This part closes the outer end of a linear axis and carries its worm gearbox. Heights are above the machine's table; widths are from the axis's middle.

- Two steel rail plates, 25 mm wide and 80 mm high under their rails, stand at ±120 mm. Their end faces have M8 threads, 16 mm deep, at heights of 22 and 62 mm.
- The gearbox's hub is at a height of 62 mm. It has a 60 mm spigot and four M6 threads, 11 mm deep, on a 75 mm circle at 45 degrees.
- An 18 mm screw shaft passes into the hub. Its own bearings already fix it, and it may lie up to 0.4 mm off the rail plates' threads.
- The shaft's thrust is taken elsewhere. The load here is up to 11 N m about the shaft, and 4 kg of gearbox and motor.
- Indoor use, 80 a year.

The shaft is already fixed, so the gearbox must settle on it and this plate must follow. The M8 holes are 9 mm wide, which lets the plate shift 0.5 mm each way, and its lower edge stands 0.5 mm clear of the table. It is tightened only once the gearbox sits freely.

The plate is milled from S235, 20 mm thick. The 60 mm pilot bore and the gearbox's seat are cut in one set-up, so they are square to each other.

M6 heads are sunk 9 mm into the inner face; a 20 mm screw then gets 9 mm of the gearbox's thread. M8 heads are sunk 8.5 mm from outside. The plate is 265 mm wide to cover both rail plates. It rises from 80 mm at the sides to 100 mm in the middle, where the upper gearbox screws need metal above them.

The model, in FreeCAD:

```python
"""End plate. Lies on its inner face."""

import math
import FreeCAD as App
import Part
from FreeCAD import Vector

CLEAR = {3: 3.4, 4: 4.5, 5: 5.5, 6: 6.6, 8: 9, 10: 11, 12: 13}
COUNTERBORE = {5: 9.5, 6: 11, 8: 14.5, 10: 17.5, 12: 19}
LEAD_IN = 0.5
RAIL_Y = 120
SIDE_T, SIDE_H = 25, 80
END_T, END_W, END_H, END_CROWN = 20, 2 * RAIL_Y + SIDE_T, 100, 90
END_SCREW_Z = (22, 62)
END_SINK = 8.5
END_LIFT = 0.5  # clear of the table
SCREW_Z = 62
BOX_PILOT = 60
BOX_PCD = 75
BOX_SINK = 9
UP = Vector(0, 0, 1)
DOWN = Vector(0, 0, -1)


def turned(points, arm):
    """Points turned about the origin by quarter turns, as many as arm says."""
    c, s = ((1, 0), (0, 1), (-1, 0), (0, -1))[arm]
    return [(x * c - y * s, x * s + y * c) for x, y in points]


def on_all_arms(points):
    return [p for arm in range(4) for p in turned(points, arm)]


def square_pattern(pcd):
    """Four places on a circle, at 45 degrees."""
    return on_all_arms([(pcd / 2 * math.sqrt(0.5),) * 2])


def span(width):
    return -width / 2, width / 2


def lead_in(d, place, direction):
    return Part.makeCone(d / 2 + LEAD_IN, d / 2 - LEAD_IN, 2 * LEAD_IN, place, direction)


def counterbored(m, sink, depth, place, direction):
    hole = Part.makeCylinder(CLEAR[m] / 2, depth, place, direction)
    return hole.fuse(Part.makeCylinder(COUNTERBORE[m] / 2, sink, place, direction))


def end_plate_outline():
    half = [(END_W / 2, END_LIFT), (END_W / 2, SIDE_H), (END_CROWN / 2, END_H)]
    return half + [(-x, y) for x, y in half[::-1]]


points = [Vector(x, y, 0) for x, y in end_plate_outline()]
plate = Part.Face(Part.makePolygon(points + points[:1])).extrude(Vector(0, 0, END_T))

plate = plate.cut(Part.makeCylinder(BOX_PILOT / 2, END_T, Vector(0, SCREW_Z, 0)))
plate = plate.cut(lead_in(BOX_PILOT, Vector(0, SCREW_Z, END_T), DOWN))
plate = plate.cut(lead_in(BOX_PILOT, Vector(0, SCREW_Z, 0), UP))
for x, y in square_pattern(BOX_PCD):
    plate = plate.cut(counterbored(6, BOX_SINK, END_T, Vector(x, SCREW_Z + y, 0), UP))
for x in span(2 * RAIL_Y):
    for z in END_SCREW_Z:
        plate = plate.cut(counterbored(8, END_SINK, END_T, Vector(x, z, END_T), DOWN))

result = plate.removeSplitter()
Part.show(result)
```
